- Holds four hand levers down on the base plate of a toy hydraulic arm, and stops them when they are pulled back.
- Datum: the deck's top, the levers' common pin line, and the middle of the plate.
- Levers at x = ±20 and ±60 mm, each 9 mm wide and 10 mm deep. Their 5 mm pins end 8 mm to each side and lie 2.7 mm above the deck, on seats 6 mm long and 1.2 mm high. Each lever's foot turns in a well in the deck, 9.5 mm wide and 2.8 mm deep, from 9.5 mm ahead of the pin line to 5.4 mm behind it.
- Each lever swings 30° forward and must stop 3° behind upright.
- Worst load: 22 N pulled back at 128 mm above a lever's pins.
- Five bosses, 5 mm across and 3.8 mm high, on the pin line at x = 0, ±40 and ±73, for 2.3 × 8 mm screws with 4.4 mm heads.
- Free deck: 14 mm ahead of the pin line, 10.5 mm behind it, 161 mm wide.
- Built by a child, indoors. 50,000 a year.

One moulding in ABS does both jobs for all four levers. Blind slots, 0.25 mm wider than the pins, close over them from above. They open downward, so the mould's core forms them without slides.

The back stop is a collar behind each lever. The higher it stands, the less it is pressed: its top is 10.3 mm above the pins and the middle of the face that the lever meets 9.3 mm, where 22 N at 128 mm becomes 22 × 128 / 9.3 = 303 N. The top 2 mm of each collar leans 3°, so that the lever lands flat on it. The walls of each notch tie the collar to the pin slots, since the two are pushed opposite ways.

The shell is 156 × 19.5 mm with 1.5 mm walls. Cross ribs of 1.3 mm beside the screws keep it from twisting. The screw heads sit in 4.8 mm recesses. Each notch is open to the front for the forward swing.

The part in build123d (millimetres):

```python
"""Lever cover, where it stands in the arm: the deck's top is at z = 13, the levers' pin line at y = 190.5, and the front is toward -Y."""

from functools import cache
from math import cos, radians, sin, tan
from build123d import *

DRAFT = 1.0
RIB_DRAFT = 0.6  # thin walls, ribs and bores
WALL = 1.6
PLAY = 0.25  # running fits
EDGE = 0.6  # rounded edges
FAR = 300
CLEAR_D = 2.5
SINK_D = 4.8
DECK = 13
PITCH = 40
LEVER_X = [(k - 1.5) * PITCH for k in range(4)]
LEVER_Y = 190.5
LEVER_W = 9
LEVER_D = 10
LEVER_Z = 15.7
LEVER_PIN_D = 5
LEVER_PIN_END = 8
SEAT_L, SEAT_H, SHROUD_L, COVER_RIB_T = 6, 1.2, 10, 1.3  # the pins lie on seats beside the well, under ribbed shrouds of the cover
LEVER_BACK = 3  # degrees past upright, where a lever meets its collar
COVER_W, COVER_Y, COVER_TOP, COVER_WALL, COVER_BOSS_Z = 156, (180.5, 200), 21, 1.5, 16.8
COLLAR_W, COLLAR_Y, COLLAR_Z, COLLAR_LAND = 14, (185.5, 199), (23, 26), 2
COVER_SCREWS = [(x, LEVER_Y) for x in (-73, -PITCH, 0, PITCH, 73)]
NOTCH_W = LEVER_W + 2 * PLAY
NOTCH_END = LEVER_Y + LEVER_D / 2 / cos(radians(LEVER_BACK)) + (COLLAR_Z[1] - COLLAR_LAND - LEVER_Z) * tan(radians(LEVER_BACK))


def oblong(x0, x1, y0, y1, r=0):
    with BuildSketch(mode=Mode.PRIVATE) as sketch:
        with Locations(((x0 + x1) / 2, (y0 + y1) / 2)):
            Rectangle(abs(x1 - x0), abs(y1 - y0))
        if r:
            fillet(sketch.vertices(), r)
    return sketch.sketch


def disc(d, x=0, y=0):
    with BuildSketch(mode=Mode.PRIVATE) as sketch:
        with Locations((x, y)):
            Circle(d / 2)
    return sketch.sketch


def outline(*corners):
    """A polygon through (x, y), or (x, y, radius) where the corner is round."""
    with BuildSketch(mode=Mode.PRIVATE) as sketch:
        Polygon(*[corner[:2] for corner in corners], align=None)
        for corner in corners:
            if len(corner) > 2:
                fillet(sketch.vertices().sort_by_distance(corner[:2])[0], corner[2])
    return sketch.sketch


def symmetric(*half):
    """An outline from its right half."""
    return outline(*half, *[(-x, *rest) for x, *rest in reversed(half) if x])


def arch(width, centre, end, taper=RIB_DRAFT):
    """A round end about (0, centre), whose sides open out by the draft as far as y = end."""
    way, r, a = 1 if end > centre else -1, width / 2, radians(taper)
    touch = (r * cos(a), centre - way * r * sin(a))
    mouth = r / cos(a) + abs(end - centre) * tan(a)
    with BuildSketch(mode=Mode.PRIVATE) as sketch:
        with BuildLine():
            ThreePointArc(touch, (0, centre - way * r), (-touch[0], touch[1]))
            Polyline(touch, (mouth, end), (-mouth, end), (-touch[0], touch[1]))
        make_face()
    return sketch.sketch


def rise(sketch, z0, z1, mode=Mode.ADD, taper=DRAFT, edge=0):
    """Extrudes a plan from z0 to z1, up or down; it narrows by the draft on its way, and edge rounds its far end."""
    with BuildPart(mode=Mode.PRIVATE) as feature:
        extrude(sketch, amount=abs(z1 - z0), dir=(0, 0, 1))
        if taper:
            draft(feature.faces().sort_by(Axis.Z)[1:-1], Plane.XY, taper)
        if edge:
            fillet(feature.edges().group_by(Axis.Z)[-1], edge)
    solid = feature.part if z1 > z0 else feature.part.mirror(Plane.XY)
    add(solid.moved(Pos(0, 0, z0)), mode=mode)


def pocket(sketch, z0, z1, taper=RIB_DRAFT):
    """Sinks a plan from its mouth at z0 to z1."""
    rise(sketch, z0, z1, Mode.SUBTRACT, taper)


def span(sketch, y0, y1, z0, z1, mode=Mode.ADD, taper=RIB_DRAFT):
    """Runs a front view (x, z) from y0 to y1, between two heights; its ends lean in from z0 by the draft."""
    with BuildPart(mode=Mode.PRIVATE) as feature:
        rise(oblong(-FAR, FAR, y0, y1), z0, z1, taper=taper)
        extrude(Plane.XZ * sketch, amount=FAR, both=True, mode=Mode.INTERSECT)
    add(feature.part, mode=mode)


def lever_pin_slot(side):
    """The blind slot in the cover that holds one of a lever's pins down on its seat, about the lever's place."""
    with BuildPart(mode=Mode.PRIVATE) as slot:
        with Locations(Pos(0, LEVER_Y) * Rot(0, 0, -side * 90)):
            for view in (arch(LEVER_PIN_D + PLAY, LEVER_Z, DECK), symmetric((SEAT_L / 2 + PLAY, DECK), (SEAT_L / 2 + 0.2, DECK + SEAT_H + 0.2))):
                span(view, NOTCH_W / 2 - 0.2, LEVER_PIN_END + PLAY + 0.1, DECK, COVER_TOP)
    return slot.part


@cache
def make_lever_cover():
    half, (front, rear), wall = COVER_W / 2, COVER_Y, COVER_WALL
    levers = [(x, 0) for x in LEVER_X]
    with BuildPart() as cover:
        rise(oblong(-half, half, front, rear, 1.5), DECK, COVER_TOP, edge=EDGE)
        pocket(oblong(wall - half, half - wall, front + wall, rear - wall), DECK, COVER_TOP - wall, DRAFT)
        # a walled notch for each lever, with a collar that is its back stop; the walls tie the collar to the slots for the pins
        with Locations(*levers):
            rise(oblong(-COLLAR_W / 2, COLLAR_W / 2, front + 0.5, rear - 0.5), COVER_TOP - wall, DECK, taper=RIB_DRAFT)
            pocket(oblong(-NOTCH_W / 2, NOTCH_W / 2, NOTCH_END + wall - 0.3, rear - wall), DECK, COVER_TOP - wall)
            shroud = LEVER_PIN_END + PLAY + WALL + 0.3
            rise(oblong(-shroud, shroud, LEVER_Y - SHROUD_L / 2, LEVER_Y + SHROUD_L / 2), COVER_TOP - wall, DECK, taper=RIB_DRAFT)
        # cross ribs beside the screws keep the cover from twisting
        with Locations(*[(x + side * (SINK_D / 2 + COVER_RIB_T - 0.2), 0) for x, _ in COVER_SCREWS for side in (-1, 1) if abs(x + side * SINK_D) < half - wall]):
            rise(oblong(-COVER_RIB_T / 2, COVER_RIB_T / 2, front + 0.5, rear - 0.5), COVER_TOP - wall, DECK, taper=RIB_DRAFT)
        with Locations(*[Pos(x, 0) * Rot(0, 0, 90) for x in LEVER_X]):
            collar = outline((COLLAR_Y[0], COVER_TOP), (COLLAR_Y[1], COVER_TOP), (COLLAR_Y[1] - 0.1, COLLAR_Z[1], EDGE), (NOTCH_END - 1, COLLAR_Z[1]), (COLLAR_Y[0] + 0.3, COLLAR_Z[0], 1))
            span(collar, -COLLAR_W / 2, COLLAR_W / 2, COVER_TOP, COLLAR_Z[1], taper=DRAFT)
        with Locations(*levers):
            pocket(oblong(-NOTCH_W / 2 - 0.1, NOTCH_W / 2 + 0.1, front - 1, NOTCH_END), COLLAR_Z[1], DECK)
            pocket(oblong(-NOTCH_W / 2 - 0.1, NOTCH_W / 2 + 0.1, LEVER_Y, NOTCH_END + (COLLAR_LAND + 0.5) * tan(radians(LEVER_BACK))), COLLAR_Z[1] + 0.5, COLLAR_Z[1] - 2 * COLLAR_LAND, LEVER_BACK)
            for side in (-1, 1):
                add(lever_pin_slot(side), mode=Mode.SUBTRACT)
        with Locations(*COVER_SCREWS):
            rise(disc(SINK_D + 2.4), COVER_TOP - wall, COVER_BOSS_Z)
            pocket(disc(SINK_D), COVER_TOP, COVER_BOSS_Z + WALL)
            pocket(disc(CLEAR_D), COVER_TOP, DECK, 0)
    return cover.part


result = make_lever_cover()
```
